The innermost length of a drone's left wing gives the aerofoil its shape round a carbon structure that carries the main loads. Datum in mm: x aft from the nose, y out from the centre line, z up from the floor.

- Section NACA 4412; at y 90 the chord is 226 from x 364, z 226, shrinking 0.043 and rising 0.0034 per mm outward.
- Metal root rib: y 90 to 95. Next panel joins at y 460.
- Spar 18 at x 424, z 236, inside a 20 tube out to y 338.
- Rear pin 8 at x 524, z 233, ending at y 108.
- Rotor boom at y 352, z 227, x 362 to 596; 22 across for its first 80, then 20. Couplings 24 across seat on its ends. Screws from below hold each coupling 18 from the boom's end, and the connector behind it 44 from that end; their heads are up to 5.7 across.
- Leads run from a 36 × 10 plug at x 468, z 235 into the boom; the aileron servo's three thin cores pass over it and on outward.
- Sun heats the skin by 30 K; the carbon keeps its length.
- 60 a year.

With the spar taking bending and the tube taking the boom's torque, this panel mainly has to hold its shape. Sintered PA12 does that with a 0.9 mm skin and 1.3 mm ribs in one piece, and needs no mould for 60 a year.

Heat sets the bonding. Nylon grows about 0.86 mm over the 261 mm from root to boom in 30 K, while the carbon stays as it is. The panel is therefore made to be bonded at the boom alone, through two 2.5 mm glue ports, and starts 1 mm short of the fuselage.

A pylon wraps the boom. It ends 1 mm short in front and 1.5 mm short behind, so the couplings seat on metal. The ribs have a 40 × 10 mm way for the leads, and a window opens into the boom. The pin's hole is a slot with a funnel, which forgives its distance from the spar. An 8 mm spigot locates the next panel.

The part in CadQuery (millimetres):

```python
"""Left inner wing. It is drawn as the right one and then mirrored, so the finished part lies at negative y."""

import math
import cadquery as cq

BOND = 0.15
FIT = 0.3  # play of what slides or is bonded into a sintered seat
ROOT_Y = 90
WING_LE, WING_Z = 364, 226
ROOT_CHORD, WING_TAPER, WING_RISE = 226, 0.043, 0.0034  # chord lost and height gained for each mm of span
CAMBER, THICKNESS, TRAILING_EDGE = 0.04, 0.12, 1
SKIN = 0.9
RIB = 1.3
END_RIB = 2.4
PANEL, PANEL_LAP = 370, 8  # three bonded panels a wing
SOCKET_WALL = 1.5
PANEL_END = ROOT_Y + PANEL
RIB_Y = (160, 230, 300, 404)
SPAR_X = 424
SPAR_Z = 236
SPAR_D = 18
SPAR_END = 1000
TORQUE_TUBE_D, TORQUE_END, TORQUE_SEAT = 20, 338, 20  # bonded over the spar from the root rib to the boom; its bonded length in the nylon
ROOT_RIB_T = 5
ROOT_GAP = 1  # the nylon grows and shrinks round the rib, so far clear of it and of the fuselage
MOUTH_Y = ROOT_Y + ROOT_RIB_T + ROOT_GAP
ROOT_FLARE = (1.4, 5)
PIN_X, PIN_Z, PIN_D, PIN_L = 524, 233, 8, 216  # the rear pin
PIN_FLOAT = 0.6
DUCT_X, DUCT = 460, (40, 10)  # cable way through the ribs
WING_PLUG = (36, 10)
WING_PLUG_X = 468
WING_PLUG_Z = 235
LOCK_X = 506
LOCK_Z = 233
AILERON_X = 505
AILERON_Z = 234
GLUE_PORT = 2.5
BOOM_Y, BOOM_Z, BOOM_D = 352, 227, 20
PYLON_X, PYLON_D = (362, 596), (24.4, 23)  # it narrows aft
PYLON_SET_BACK = (1, 1.5)  # the nylon ends short of the boom, so that each coupling seats on metal alone
BOOM_NOSE = (22, 80)
BOOM_CONE = 6
BOOM_L = PYLON_X[1] - PYLON_X[0]
PYLON_WINDOW, PYLON_WINDOW_Z = (22, 7.5), 2  # inboard, for the leads; the nylon round it is narrower, and keeps them off the metal
COLLAR_PLUG = 34
COLLAR_SCREW = 18
SOCKET_SCREW_AT = 10


def foil_point(shape, share, side, inset=0.0):
    """x and z on a NACA four-digit section, at a share of its chord, above (1) or below (-1), so far under the skin."""
    le, chord, z, camber, thickness = shape

    def at(root):
        s = root * root
        mean = camber * (1 - ((s - 0.4) / (0.4 if s < 0.4 else 0.6)) ** 2)
        half = 5 * thickness * (0.2969 * abs(root) - 0.126 * s - 0.3516 * s**2 + 0.2843 * s**3 - 0.1036 * s**4)
        return le + s * chord, z + chord * mean + math.copysign(chord * half + s * TRAILING_EDGE / 2, root)

    root = side * math.sqrt(share)
    (x, z0), (xa, za), (xb, zb) = at(root), at(root - 1e-4), at(root + 1e-4)
    step = math.hypot(xb - xa, zb - za)
    return x + inset * (zb - za) / step, z0 - inset * (xb - xa) / step


def foil(y, shape, inset=0.0, last=1.0):
    """A closed aerofoil across y; last cuts it off at that share of the chord."""
    sides = [[cq.Vector(x, y, z) for x, z in (foil_point(shape, last * (k / 10) ** 2, side, inset) for k in range(11))] for side in (1, -1)]
    nose = (sides[0][1] - sides[1][1]) / 2
    curves = [
        cq.Edge.makeSpline(p, tangents=[nose * side, (p[-1] * 3 - p[-2] * 4 + p[-3]) / 2], parameters=list(range(11)), scale=False)
        for p, side in zip(sides, (1, -1))
    ]
    return cq.Wire.assembleEdges([*curves, cq.Edge.makeLine(sides[0][-1], sides[1][-1])])


def wing_shape(y):
    """Leading edge, chord, height, camber and thickness of the wing at y."""
    return WING_LE, ROOT_CHORD - WING_TAPER * (y - ROOT_Y), WING_Z + WING_RISE * (y - ROOT_Y), CAMBER, THICKNESS


def panel(y0, y1, inset=0.0, last=1.0):
    """A length of wing as a solid."""
    return cq.Workplane(obj=cq.Solid.makeLoft([foil(y, wing_shape(y), inset, last) for y in (y0, y1)]))


def across(y, x=0, z=0):
    """The plane across the span at y: it sketches x and z, and faces to port."""
    return cq.Workplane("XZ", origin=(x, y, z))


def funnel(mouth, wide, high, radius):
    """The lead-in of a slot or hole whose mouth lies on that plane."""
    flare, depth = ROOT_FLARE
    outer = cq.Sketch().rect(wide + 2 * flare, high + 2 * flare).vertices().fillet(radius + flare)
    inner = cq.Sketch().rect(wide, high).vertices().fillet(radius)
    return mouth.placeSketch(outer, inner.moved(cq.Location(cq.Vector(0, 0, -depth)))).loft()


def spar_collar(y, length):
    """A seat for the spar, or for its torque tube, that stands on both skins."""
    radius = (TORQUE_TUBE_D if y < TORQUE_END else SPAR_D) / 2 + 1.3
    return (
        across(y, SPAR_X, SPAR_Z)
        .circle(radius)
        .extrude(length / 2, both=True)
        .union(cq.Workplane(origin=(SPAR_X, y, SPAR_Z)).box(13, length, 40))
    )


def wing_rib(y, thick=RIB):
    """A rib with its cable way, its lightening holes and a collar for the spar; the skin trims it."""
    shape = wing_shape(y)
    return (
        across(y)
        .moveTo(PIN_X - 40, WING_Z)
        .rect(300, 80)
        .moveTo(DUCT_X, SPAR_Z)
        .slot2D(*DUCT)
        .moveTo((shape[0] + SPAR_X) / 2 - 1, shape[2] + 5)
        .slot2D(28, 9, 7)
        .moveTo(AILERON_X + 4, AILERON_Z - 0.5)
        .slot2D(36, 7, -5)
        .extrude(thick / 2, both=True)
        .union(spar_collar(y, 8))
    )


def boom_turned(points):
    """A solid turned round the boom's axis, from distances aft of its front end and radii."""
    return (
        cq.Workplane("XY", origin=(PYLON_X[0], BOOM_Y, BOOM_Z))
        .polyline(points)
        .close()
        .revolve(360, (0, 0), (1, 0))
    )


def pylon_body(grow=0.0):
    """The fairing round a boom."""
    front, back = (d / 2 + grow for d in PYLON_D)
    start, end = PYLON_SET_BACK[0], BOOM_L - PYLON_SET_BACK[1]
    straight = BOOM_NOSE[1] + BOOM_CONE
    return boom_turned([(start, 0), (start, front), (straight, front), (end, back), (end, 0)])


def boom_body(grow=0.0):
    """A boom's outside."""
    (nose, long), plain = BOOM_NOSE, BOOM_D / 2 + grow
    wide = nose / 2 + grow
    return boom_turned([(0, 0), (0, wide), (long, wide), (long + BOOM_CONE, plain), (BOOM_L, plain), (BOOM_L, 0)])


def from_both_ends(depth):
    return depth, BOOM_L - depth


def make_fittings():
    """What stands inside the skin besides the ribs."""
    web = cq.Workplane(origin=(WING_LE, BOOM_Y, SPAR_Z + 10)).box(BOOM_L, 1.6, 20, centered=(False, True, True))  # web from the boom to the upper skin
    web_slot = across(BOOM_Y, DUCT_X, SPAR_Z + 6).slot2D(DUCT[0], 6).extrude(2, both=True)
    pin = across(MOUTH_Y, PIN_X, PIN_Z)
    pin_length = PIN_L - 2 * MOUTH_Y
    return (
        pylon_body(0.2)
        .union(spar_collar(BOOM_Y, 44))
        .union(spar_collar(TORQUE_END + 1 - TORQUE_SEAT / 2, TORQUE_SEAT + 2))
        .union(spar_collar(MOUTH_Y, 20))
        .union(web)
        .cut(web_slot)
        .union(pin.circle(PIN_D / 2 + 1.8).extrude((pin_length + 5) / 2, both=True))
        .union(across(MOUTH_Y, PIN_X, PIN_Z).circle(PIN_D / 2 + 3).extrude(ROOT_FLARE[1], both=True))
        .union(cq.Workplane(origin=(PIN_X, MOUTH_Y, PIN_Z)).box(1.2, pin_length + 4, 30))
    )


def make_openings():
    """What is cut through skin, ribs and fittings alike."""
    window = (
        across(BOOM_Y, DUCT_X, BOOM_Z + PYLON_WINDOW_Z)
        .slot2D(PYLON_WINDOW[0] - 1, PYLON_WINDOW[1] - 1)
        .extrude(PYLON_D[0] / 2 + 2)
    )
    # for the heads of the screws that hold the couplings and the connectors behind them
    screw_heads = (
        cq.Workplane("XY", origin=(PYLON_X[0], BOOM_Y, BOOM_Z))
        .pushPoints([(x, 0) for depth in (COLLAR_SCREW, COLLAR_PLUG + SOCKET_SCREW_AT) for x in from_both_ends(depth)])
        .circle(3.8)
        .extrude(-PYLON_D[0])
    )
    torque_tube = across(TORQUE_END + 1, SPAR_X, SPAR_Z).circle((TORQUE_TUBE_D + FIT) / 2).extrude(TORQUE_END - ROOT_Y)
    # the adhesive goes in here, once the spar is in place
    glue_ports = (
        cq.Workplane("XY", origin=(0, 0, SPAR_Z))
        .pushPoints([(SPAR_X, TORQUE_END - TORQUE_SEAT / 2), (SPAR_X, BOOM_Y + 17)])
        .circle(GLUE_PORT / 2)
        .extrude(-20)
    )
    pin_hole = (
        across(MOUTH_Y, PIN_X, PIN_Z)
        .slot2D(PIN_FLOAT + PIN_D + FIT, PIN_D + FIT)
        .extrude(-(PIN_L / 2 - MOUTH_Y + ROOT_GAP))
    )
    pin_funnel = funnel(across(MOUTH_Y, PIN_X, PIN_Z), PIN_D + FIT + PIN_FLOAT, PIN_D + FIT + 0.02, (PIN_D + FIT) / 2)
    plug = (
        cq.Workplane(origin=(WING_PLUG_X, MOUTH_Y, WING_PLUG_Z))
        .box(WING_PLUG[0] + 2 * ROOT_GAP, 4 * RIB, WING_PLUG[1] + 2 * ROOT_GAP)
        .edges("|Y")
        .fillet(2.5)
    )
    # ways out for the powder
    powder_holes = (
        across(MOUTH_Y)
        .pushPoints([(LOCK_X, LOCK_Z), (WING_LE + 28, LOCK_Z)])
        .circle(4)
        .extrude(2 * RIB, both=True)
    )
    return (
        boom_body(FIT / 2)
        .union(window)
        .union(screw_heads)
        .union(panel(ROOT_Y, MOUTH_Y, SKIN, 0.9))
        .union(torque_tube)
        .union(glue_ports)
        .union(pin_hole)
        .union(pin_funnel)
        .union(plug)
        .union(powder_holes)
    )


def make_right_inner_wing():
    """Skin, ribs and fittings in one piece, with a thick rib standing out as the next panel's spigot."""
    room = panel(MOUTH_Y + RIB, PANEL_END + 1, SKIN, 0.95)
    for y in RIB_Y:
        room = room.cut(wing_rib(y))
    room = room.cut(wing_rib(PANEL_END, 2 * END_RIB)).cut(make_fittings())

    spigot = panel(PANEL_END - 1, PANEL_END + PANEL_LAP, SOCKET_WALL + BOND, 0.8).intersect(wing_rib(PANEL_END, 2 * PANEL_LAP + 2))
    spar = (
        across((ROOT_Y + SPAR_END) / 2, SPAR_X, SPAR_Z)
        .circle((SPAR_D + FIT) / 2)
        .extrude((SPAR_END - ROOT_Y + 1) / 2, both=True)
    )
    return (
        panel(ROOT_Y + ROOT_GAP, PANEL_END)
        .union(pylon_body())
        .cut(room)
        .union(spigot)
        .cut(spar)
        .cut(make_openings())
    )


right = make_right_inner_wing()

result = right.mirror("XZ")
```
